The angle sensor at the rear of a servo motor has to be turned to electrical zero during assembly, then held there for life. This part does both.

Datum: the shield's rear face and the motor's axis. The sensor's stator has a rim 55 mm across that stands 0.2 mm proud of the face. From the rim rises a nose, 49 mm across and 2 mm high, with a slot 4.1 mm wide at 30°, open down to radius 22.3. The shield has three M4 threads on a 66 mm circle, the first at 90°. The fitter needs about 4° of adjustment each way, with a tool that keeps his fingers off the sensor. Stay within radius 40, because leads pass outside it.

The load is vibration only; the air inside is dry and warm. 20,000 a year.

A flat ring does the job in one press stroke, so I blank and pierce it from 1.5 mm DC01 sheet and zinc plate it.

The 50 mm hole passes over the sensor's nose, and the ring grips the outer 2.5 mm of its rim. The rim stands 0.2 mm proud, so the three screws bend the ring onto it and keep it pressed.

The screw holes are slots along the circle, 9 mm long and 4.5 mm wide. An M4 screw has 2.5 mm of travel each way in them, which at radius 33 is 4.3°. A tab 4 mm wide, at 30°, reaches into the nose's slot, so that ring and sensor turn together. Two 3 mm holes on the screw circle take a pin spanner. The outside is 76 mm, which leaves metal all round the slots.

The model, in CadQuery:

```python
"""Resolver clamp."""

import cadquery as cq

CLAMP_OD, CLAMP_ID, CLAMP_T, CLAMP_CIRCLE, CLAMP_HOLE = 76, 50, 1.5, 66, 4.5
CLAMP_SLOT_L, CLAMP_TAB_W, CLAMP_TAB_L, CLAMP_TAB_ANGLE, SPANNER_HOLE = 9, 4, 2.5, 30, 3  # the ring is keyed to the stator, and trims it by 4 degrees each way

tab = (
    cq.Workplane("XY")
    .box(2 * CLAMP_TAB_L, CLAMP_TAB_W, CLAMP_T, centered=(True, True, False))
    .edges("|Z")
    .fillet(0.8)
    .translate((CLAMP_ID / 2, 0, 0))
    .rotate((0, 0, 0), (0, 0, 1), CLAMP_TAB_ANGLE)
)

clamp = (
    cq.Workplane("XY")
    .circle(CLAMP_OD / 2)
    .circle(CLAMP_ID / 2)
    .extrude(CLAMP_T)
    .union(tab)
    .copyWorkplane(cq.Workplane("XY"))
    .polarArray(CLAMP_CIRCLE / 2, 90, 360, 3)
    .slot2D(CLAMP_SLOT_L, CLAMP_HOLE, 90)
    .cutBlind(CLAMP_T)
    .copyWorkplane(cq.Workplane("XY"))
    .polarArray(CLAMP_CIRCLE / 2, 0, 360, 2)
    .circle(SPANNER_HOLE / 2)
    .cutBlind(CLAMP_T)
)

result = clamp
```
